Children turn the right hand of a toy robot at its wrist and clip light props into it. The datum is the middle of the forearm's end face.

1. The forearm ends in a wall 3.6 mm thick with a 7.4 bore, and closes round the wrist in two halves.
2. The hand turns all the way round, stays where it is put, and does not pull out. O-rings of 5 x 1.5 mm are in stock.
3. A separate thumb, 6.6 thick, turns on a 2.0 mm steel pin, 20 long. The pin runs from front to back, 5.6 below the datum and 5.8 toward the palm. The thumb's middle is 5.2 in front of the datum.
4. Thumb and fingers hold a 15 g prop, about 20 below the wrist.
5. The hand is red, with a blocky, ribbed look, and the front shows no pin.
6. Quantity: 100,000 a year.

Form and colour come together in one moulding of red ABS, with the peg for the wrist on it.

The peg is 7.15 mm thick and runs in the 7.4 mm bore. A 9 mm head behind the forearm's wall keeps it in. A groove 5.0 mm across holds the O-ring, which the bore squeezes by a fifth; that gives the friction.

The hand is 24 mm wide, 26.6 over the knuckle, and reaches 33.4 mm down. On the palm side, the heel stands 9.6 mm deep and the curled fingers 11.7 mm, with a hollow between them where a prop lies under the thumb. The palm is open, with a back wall of 2 mm and thin ribs along the fingers, but some thick lumps are left. The knuckle's ends are 4.6 mm thick and may sink a little. A solid peg, 7.15 mm thick and 9 mm at its head, would sink or hold voids, just where the O-ring needs a true groove. So the peg has a 2 mm hole down its middle, 6 mm deep from its top, made by a second side core. That leaves 1.5 mm of wall under the O-ring and 2.6 mm beside it.

The thumb sits between the front wall and a rib, about 7.1 mm apart. Its pin is pressed into a 1.95 mm bore, made by a side core and open only at the back.

CAD program (build123d, mm):

```python
"""Right hand. The origin is the middle of the forearm's end face; y runs up and x toward the robot's back. The palm is drawn toward -z, and the last line mirrors it to +z."""

import functools
import math
from bisect import bisect
from itertools import accumulate
from build123d import *

THRU = -1
WALL = 1.8
DRAFT, PIN_DRAFT, LEAST_DRAFT, SEAM_DRAFT = 1.5, 0.7, 0.55, 2.5
PLAY = 0.25
PRESS = 0.05
SHAFT_D = 2.0
WRIST_D = 7.4
WRIST_WALL = 3.6
WRIST_HEAD_D = 9
WRIST_CORE = (2, 6)  # width and depth of the hole down the peg, which keeps the O-ring's groove from sinking
WRIST_RING = (5, 1.5)
SQUEEZE = 0.2
HAND_ROWS = [(-33.4, -10.4, 10.4, 1.6, 0, 0.9, 0.9), (-31.5, -10.9, 10.9, 5.4, 0, 0.8, 0.8), (-25.3, -11.3, 11.3, 8.6, 0, 0.8, 0.8), (-22, -11.7, 11.7, 12.2, 0, 0.75, 0.75), (-14.4, -12, 12, 14.3, 0, 0.7, 0.7),
             (-6.8, -11.3, 11.3, 11.8, 0, 0.7, 0.7), (-0.3, -10.4, 10.4, 7.8, 0, 0.7, 0.7)]
PALM_DEPTHS = [(-17, 0.5), (-13, 2.4), (-8.8, 7.7), (-6.8, 9.6), (-3.6, 9.6), (-1.1, 8.7), (-0.3, 5.4)]
FINGER_DEPTHS = [(-33.4, 7.5), (-32.6, 10), (-31.5, 11.2), (-29, 11.7), (-26.4, 8.7), (-25.3, 6.3), (-22, 0.6)]
KNUCKLE_V, KNUCKLE_R = -24.5, 3.6
HAND_PLATE = [(0, -20.6), (5.6, -20.6, 1), (7, -14, 2), (5.6, -3.4, 1), (0, -3.4)]
PALM, FINGER_LINES = (-8.7, 8.7, -29.8, -2.2), (-5, 0, 5)
THUMB_AT = (-5.2, -5.6, -5.8)
THUMB_HALF = 3.3
THUMB_PIN = 20


def tan(degrees):
    return math.tan(math.radians(degrees))


def rect(u0, u1, v0, v1, radius=0):
    return [(u0, v0, radius), (u1, v0, radius), (u1, v1, radius), (u0, v1, radius)]


def both(half):
    """A symmetric outline from its right half, which starts and ends on the middle line."""
    whole = half + [(-p[0], *p[1:]) for p in half[-2:0:-1]]
    return [p for k, p in enumerate(whole) if p[0] or not whole[k - 1][1] == p[1] == whole[(k + 1) % len(whole)][1]]


def contour(outline, w=0.0, inset=0.0):
    """The outline as a wire at height w, moved inward by inset."""
    if sum(a[0] * b[1] - b[0] * a[1] for a, b in zip(outline, outline[1:] + outline[:1])) < 0:
        outline = outline[::-1]
    count, given = len(outline), [Vector(p[0], p[1], w) for p in outline]
    marks = [p[2] if len(p) > 2 else 0 for p in outline]
    ways = [(given[(k + 1) % count] - given[k]).normalized() for k in range(count)]
    points = [p + Vector(0, 0, 1).cross(ways[k - 1] + ways[k]) * (inset / (1 + ways[k - 1].dot(ways[k]))) for k, p in enumerate(given)]
    turns = [math.atan2(ways[k - 1].cross(ways[k]).Z, ways[k - 1].dot(ways[k])) for k in range(count)]
    legs = [max(r - math.copysign(1, t) * inset, 0.2) * math.tan(abs(t) / 2) if r > 0 else 0 for r, t in zip(marks, turns)]
    fits = [min(1, ((points[(k + 1) % count] - points[k]).length - 0.05) / (legs[k] + legs[(k + 1) % count] or 1e-9)) for k in range(count)]
    legs = [leg * min(fits[k - 1], fits[k]) for k, leg in enumerate(legs)]
    first = next(k for k in range(count) if marks[k] != THRU)
    edges, run = [], [points[first] + ways[first] * legs[first]]
    for k in [(first + step) % count for step in range(1, count + 1)]:
        run.append(points[k] - ways[k - 1] * legs[k])
        if marks[k] != THRU:
            edges.append(Edge.make_line(*run) if len(run) == 2 else Edge.make_spline(run))
            if legs[k]:
                edges.append(Edge.make_tangent_arc(run[-1], ways[k - 1], points[k] + ways[k] * legs[k]))
            run = [points[k] + ways[k] * legs[k]]
    return Wire(edges)


def pad(outline, *levels, smooth=False):
    """A solid through levels (w, inset) of one outline."""
    return Solid.make_loft([contour(outline, w, inset) for w, inset in levels], ruled=not smooth)


def slab(outline, w0, w1, draft=DRAFT, inset=0.0):
    """A prism that has its outline at w0 and narrows toward w1; a negative draft widens it."""
    if not draft:
        return Solid.extrude(Face(contour(outline, w0, inset)), (0, 0, w1 - w0))
    return pad(outline, (w0, inset), (w1, inset + abs(w1 - w0) * tan(draft)))


def turned(profile, at=(0, 0)):
    """A profile of (radius, w) turned about the w axis through at."""
    return Pos(*at) * Solid.revolve(Plane.XZ * Face(contour(profile)), 360, Axis.Z).rotate(Axis.Z, 53)


def spindle(profile, v=0.0):
    """A profile of (radius, u) turned about a line that lies in the seam."""
    return Plane((0, v, 0), x_dir=(0, 1, 0), z_dir=(1, 0, 0)) * turned(profile).rotate(Axis.Z, -53)


def bar(start, end, d):
    """A round bar or bore between two points; one that lies in the seam has its own seam there too."""
    way = Vector(end) - Vector(start)
    side = way.cross(Vector(0, 0, 1))
    return Solid.make_cylinder(d / 2, way.length, Plane(start, x_dir=side if side.length else (1, 0, 0), z_dir=way))


def flowing(rows):
    """The row at any v, on curves that pass through the given rows and never overshoot them."""
    rates = [[(q - p) / (b[0] - a[0]) for p, q in zip(a, b)] for a, b in zip(rows, rows[1:])]
    slopes = [rates[0], *([2 * p * q / (p + q) if p * q > 0 else 0 for p, q in zip(a, b)] for a, b in zip(rates, rates[1:])), rates[-1]]

    def row(v):
        k = min(max(bisect([r[0] for r in rows], v) - 1, 0), len(rows) - 2)
        h = rows[k + 1][0] - rows[k][0]
        t = min(max((v - rows[k][0]) / h, 0), 1)
        return [(1 + 2 * t) * (1 - t) ** 2 * a + t * (1 - t) ** 2 * h * p + t * t * (3 - 2 * t) * b + t * t * (t - 1) * h * q for a, b, p, q in zip(rows[k], rows[k + 1], slopes[k], slopes[k + 1])]
    return row


def straight(rows):
    """The row at any v, on straight lines between the given rows."""
    def row(v):
        k = min(max(bisect([r[0] for r in rows], v) - 1, 0), len(rows) - 2)
        t = min(max((v - rows[k][0]) / (rows[k + 1][0] - rows[k][0]), 0), 1)
        return [a + (b - a) * t for a, b in zip(rows[k], rows[k + 1])]
    return row


def inward(row, v, wall):
    """The row at v of the surface that lies wall inside (outside, if negative) the given one."""
    near = [(row(v + wall * math.sin(k * math.pi / 40)), wall * math.cos(k * math.pi / 40)) for k in range(-20, 21)]
    most, least = (max, min) if wall >= 0 else (min, max)
    return v, most(r[1] + d for r, d in near), least(r[2] - d for r, d in near), least(r[3] - d for r, d in near), *row(v)[4:]


ROUND_QUARTER = [(1, 0), (1, 0.15), (0.932, 0.449), (0.645, 0.808), (0.23, 1.004)]
SQUARE_QUARTER = [(1, 0), (1, 0.3), (1, 0.8), (0.88, 1), (0.35, 1)]


def arch(row, tilt, facets):
    """The points of a half section, from seam to seam; it leans in from the seam, and tilts so that the ends have draft."""
    v, u0, u1, high, crest, *fulls = row
    crest, sides = min(max(crest, u0 + 0.3 * (u1 - u0)), u1 - 0.3 * (u1 - u0)), []
    for end, full in zip((u0, u1), fulls):
        quarter = [(1, 0), (1, full), (full, 1)] if facets else [(a + (c - a) * full, b + (d - b) * full) for (a, b), (c, d) in zip(ROUND_QUARTER, SQUARE_QUARTER)]
        lean = min(tan(SEAM_DRAFT) * high / abs(end - crest), 0.4)
        sides.append([Vector(crest + (end - crest) * a * (1 - lean * b), v + tilt * high * b, high * b) for a, b in quarter])
    return sides[0] + sides[1][::-1]


def body(rows, wall=0.0, past=(None, None), facets=False, creased=False, tilt=(DRAFT, DRAFT)):
    """Half a sculpted link, standing on the seam plane. With wall: the room inside it, which runs out of an end by past."""
    row = straight(rows) if facets or creased else flowing(rows)
    start, end = rows[0][0] + (wall if past[0] is None else -past[0]), rows[-1][0] - (wall if past[1] is None else -past[1])
    if facets or creased:
        levels = [start, *(r[0] for r in rows[1:-1] if start + 0.5 < r[0] < end - 0.5), end]
    else:
        fine = [inward(row, start + (end - start) * k / 120, wall) for k in range(121)]
        run = [0, *accumulate(math.hypot(b[0] - a[0], max(abs(q - p) for p, q in zip(a[1:4], b[1:4]))) for a, b in zip(fine, fine[1:]))]
        count, along = (16 if run[-1] > 20 else 3), straight([(s, r[0]) for s, r in zip(run, fine)])
        levels = [along(run[-1] * k / count)[1] for k in range(count + 1)]
    tilts = straight([(rows[0][0], tan(tilt[0])), (rows[-1][0], -tan(tilt[1]))])
    arches = [arch(inward(row, v, wall), tilts(v)[1], facets) for v in levels]
    if facets:
        strips = [Face.make_bezier_surface([[a[k], a[k + 1]], [b[k], b[k + 1]]]) for a, b in zip(arches, arches[1:]) for k in range(len(a) - 1)]
        flats = [Face(Wire.make_polygon(points)) for points in (arches[0], arches[-1], [a[0] for a in arches] + [a[-1] for a in arches[::-1]])]
        return Solid(Shell(strips + flats)).fix()
    skin = Shell.make_loft([Wire([Edge.make_bspline(a, [0, 0, 0, *range(8), 7, 7, 7], 3)]) for a in arches], ruled=creased)
    seams = [e for e in skin.edges() if (e @ 0.5).Z < 0.001]
    low, *_, high = sorted((e for e in skin.edges() if (e @ 0.5).Z > 0.001), key=lambda e: (e @ 0.5).Y)
    chords = [Edge.make_line(e @ 0, e @ 1) for e in (low, high)]
    return Solid(Shell([*skin.faces(), Face(Wire([low, chords[0]])), Face(Wire([high, chords[1]])), Face(Wire([*seams, *chords]))])).fix()


def common(first, second):
    return Compound(list((first & second).solids()))


def mirrored(shape):
    return shape.mirror(Plane.XY)


def palm_rows(depths):
    """Rows for a part of the hand on the palm's side of the seam; it is as wide as the back of the hand."""
    back = straight(HAND_ROWS)
    return [(v, *back(v)[1:3], depth, 0, 0.92, 0.92) for v, depth in depths]


@functools.cache
def hand_skin():
    with BuildPart() as skin:
        add(body(HAND_ROWS, facets=True))
        add([mirrored(body(palm_rows(depths), facets=True)) for depths in (PALM_DEPTHS, FINGER_DEPTHS)])
        knuckle = [(0, -13.3), (2.2, -12.8, THRU), (KNUCKLE_R, -11.7), (KNUCKLE_R, 11.7), (2.2, 12.8, THRU), (0, 13.3)]
        add(spindle(knuckle, KNUCKLE_V))  # centred on the parting line
        add(Compound([slab(rect(u - 0.55, u + 0.55, -32.4, -21.4), 2, 16, -DRAFT) for u in FINGER_LINES]).cut(body(HAND_ROWS, 0.6, facets=True)), mode=Mode.SUBTRACT)
        add(common(body(HAND_ROWS, -0.5, facets=True), slab(both(HAND_PLATE), 5, 17)))
    return skin.part


def thumb_bore():
    """It is open only at the hand's rear edge, toward the robot's back."""
    return bar((-THUMB_PIN / 2 + 0.1, *THUMB_AT[1:]), (14, *THUMB_AT[1:]), SHAFT_D - PRESS)


@functools.cache
def make_left_hand(pin_hole=True):
    cheek = THUMB_AT[0] + THUMB_HALF + 0.2
    core, top = WRIST_CORE[0] / 2, WRIST_WALL + 2.2
    land, groove, middle = (WRIST_D - PLAY) / 2, WRIST_D / 2 - (1 - SQUEEZE) * WRIST_RING[1], WRIST_WALL / 2
    wrist = [(0, -1), (land, -1), (land, middle - 1.05), (groove, middle - 0.9), (groove, middle + 0.9), (land, middle + 1.05), (land, WRIST_WALL + 0.15), (WRIST_HEAD_D / 2, WRIST_WALL + 0.3),
             (WRIST_HEAD_D / 2 - 0.3, WRIST_WALL + 1.8), (core, top), (core - WRIST_CORE[1] * tan(LEAST_DRAFT), top - WRIST_CORE[1]), (0, top - WRIST_CORE[1])]
    with BuildPart(mode=Mode.PRIVATE) as palm:
        add(common(body(HAND_ROWS, WALL + 0.2, facets=True), slab(rect(*PALM), 0, 15, PIN_DRAFT)))
        add(slab(rect(*PALM), 0, -13, -PIN_DRAFT))
        add([slab(rect(u - 0.55, u + 0.55, -33, -17.5), -13, 15, -LEAST_DRAFT) for u in FINGER_LINES] + [slab(rect(cheek + 0.1, cheek + 1.5, -11, 0), -13, 15, -LEAST_DRAFT)], mode=Mode.SUBTRACT)
    with BuildPart() as hand:
        add(hand_skin())
        add(palm.part, mode=Mode.SUBTRACT)
        add(Plane(origin=(0, 0, 0), x_dir=(1, 0, 0), z_dir=(0, 1, 0)) * turned(wrist).rotate(Axis.Z, -53))
        if pin_hole:
            add(thumb_bore(), mode=Mode.SUBTRACT)
    return hand.part


pin_hole = True
shape = make_left_hand(pin_hole)

result = shape.mirror(Plane.XY)
```
